- Air inlet door of a cooling unit, carrying two filters. 1,500 a year.
- Datum, seen from outside: x from the centreline, z from the ground.
- Bay 600 wide, with racks against both sides. The outer face stands 27 in front of the frame; keep 6 clear of the frame.
- Separate 1.9 end caps, whose outer faces are at z 40 and 2,000.7, hold the pivots: x −286, 10 behind the outer face.
- Flush latch: cut-out 25.4 × 86.4 at x 249, z 1,339.
- Filters 445 wide × 546 high behind it, centred at z 1,076 and 1,666; holders leave about 370 of the width open.
- 1.24 m³/s of air passes, at little loss.
- Filters weigh 1 kg each. Finger guards stand further in.
- Opened by hand for every filter change.

The door has to be stiff over two metres and yet mostly holes in front of the filters. I use 1.9 mm mild steel, 592 mm wide, with 21 mm flanges down both sides and a further 12 mm lip on the latch edge, which has no hinge to support it.

Each filter gets a honeycomb field of 17 columns by 22 rows, about 364 × 547 mm. The hexagons are 22.4 mm across at 24.4 mm pitch, so the webs are 2 mm, just over the sheet's thickness, and the field is 84% open. Air passes the 0.325 m² of holes at 1.24 / 0.325 = 3.8 m/s. Smaller cells would keep fingers out, but guards further in do that.

The holes also take about 5 kg off the sheet, which leaves it at 14 kg. The sheet is punched, folded, welded to its caps and powder-coated. It ends 1.9 mm short at top and bottom to let the caps in.

The model, in FreeCAD:

```python
"""Rear door."""

from math import cos, radians, sin

import FreeCAD as App
import Part
from FreeCAD import Vector

DOOR = 1.9
SKIN = 1.21
HALF, HEIGHT, SKIRT = 300, 2000, 40
FACE, DOOR_GAP, DOOR_X = 27, 6, HALF - 4  # leaves room for the hinge edge to swing within the bay
REAR_DOOR_Z = (SKIRT, HEIGHT + DOOR - SKIN)  # outer faces of the end caps
REAR_HEX, REAR_PITCH, REAR_COLUMNS, REAR_ROWS = 22.4, 24.4, 17, 22
LATCH_X, REAR_LATCH_Z, LATCH_HOLE = 249, 1339, (25.4, 86.4)
FILTER_Z = (1076, 1666)


def honeycomb(columns, rows, z, pitch):
    return [((c - (columns - 1) / 2) * pitch * cos(radians(30)), z + (r + c % 2 / 2) * pitch) for c in range(columns) for r in range(rows)]


REAR_VENTS = [honeycomb(REAR_COLUMNS, REAR_ROWS, z - (REAR_ROWS - 0.5) * REAR_PITCH / 2, REAR_PITCH) for z in FILTER_Z]


def round_bends(box, radius):
    """Rounds the upright edges of a box, except the one at the back on the -x side."""
    middle = box.CenterOfMass
    bends = []
    for edge in box.Edges:
        upright = abs(edge.tangentAt(edge.FirstParameter).z) > 0.5
        centre = edge.CenterOfMass
        if upright and (centre.y < middle.y or centre.x > middle.x):
            bends.append(edge)
    return box.makeFillet(radius, bends)


def folded_door(t, start, end):
    """A bent strip, open at the back, with a return lip along its +x side."""
    length = end - start
    outside = Part.makeBox(2 * DOOR_X, FACE - DOOR_GAP, length, Vector(-DOOR_X, -FACE, start))
    inside = Part.makeBox(2 * (DOOR_X - t), FACE - DOOR_GAP - 2 * t, length, Vector(t - DOOR_X, t - FACE, start))
    mouth = Part.makeBox(2 * DOOR_X - 12 - t, 10, length, Vector(t - DOOR_X, -DOOR_GAP - 9, start))
    return round_bends(outside, 2 * t).cut(round_bends(inside, t)).cut(mouth)


def hexagon(x, z, across, t):
    """A six-sided cutter through the sheet, with corners towards -x and +x."""
    radius = across / cos(radians(30)) / 2
    corners = [Vector(x + radius * cos(radians(a)), -FACE - t, z + radius * sin(radians(a))) for a in range(0, 360, 60)]
    return Part.Face(Part.makePolygon(corners + corners[:1])).extrude(Vector(0, 3 * t, 0))


def vent_row(z, width, height, cells, across, t):
    strip = Part.makeBox(width, t, height, Vector(-width / 2, -FACE, z))
    return strip.cut([hexagon(x, cell_z, across, t) for x, cell_z in cells]).Solids[0]


def perforated(part, vents, across, pitch, t):
    """Lets each field of cells into the sheet as a stack of like rows."""
    windows, rows = [], []
    for cells in vents:
        heights = [z for x, z in cells if x == cells[0][0]]
        width, levels = 2 * cells[-1][0] + 1.2 * across, [heights[0] - pitch / 2, *heights[1:], heights[-1] + pitch]
        windows.append(Part.makeBox(width, 3 * t, levels[-1] - levels[0], Vector(-width / 2, -FACE - 1.5 * t, levels[0])))
        for a, b in zip(levels, levels[1:]):
            reached = [(x, z) for x, z in cells if a - across / 2 < z < b + across / 2]
            rows.append(vent_row(a, width, b - a, reached, across, t))
    return part.cut(windows).fuse(rows)


latch_hole = Part.makeBox(
    LATCH_HOLE[0], 6, LATCH_HOLE[1], Vector(LATCH_X - LATCH_HOLE[0] / 2, -FACE - 3, REAR_LATCH_Z - LATCH_HOLE[1] / 2)
)

part = folded_door(DOOR, REAR_DOOR_Z[0] + DOOR, REAR_DOOR_Z[1] - DOOR).cut(latch_hole).removeSplitter()

result = perforated(part, REAR_VENTS, REAR_HEX, REAR_PITCH, DOOR)
Part.show(result)
```
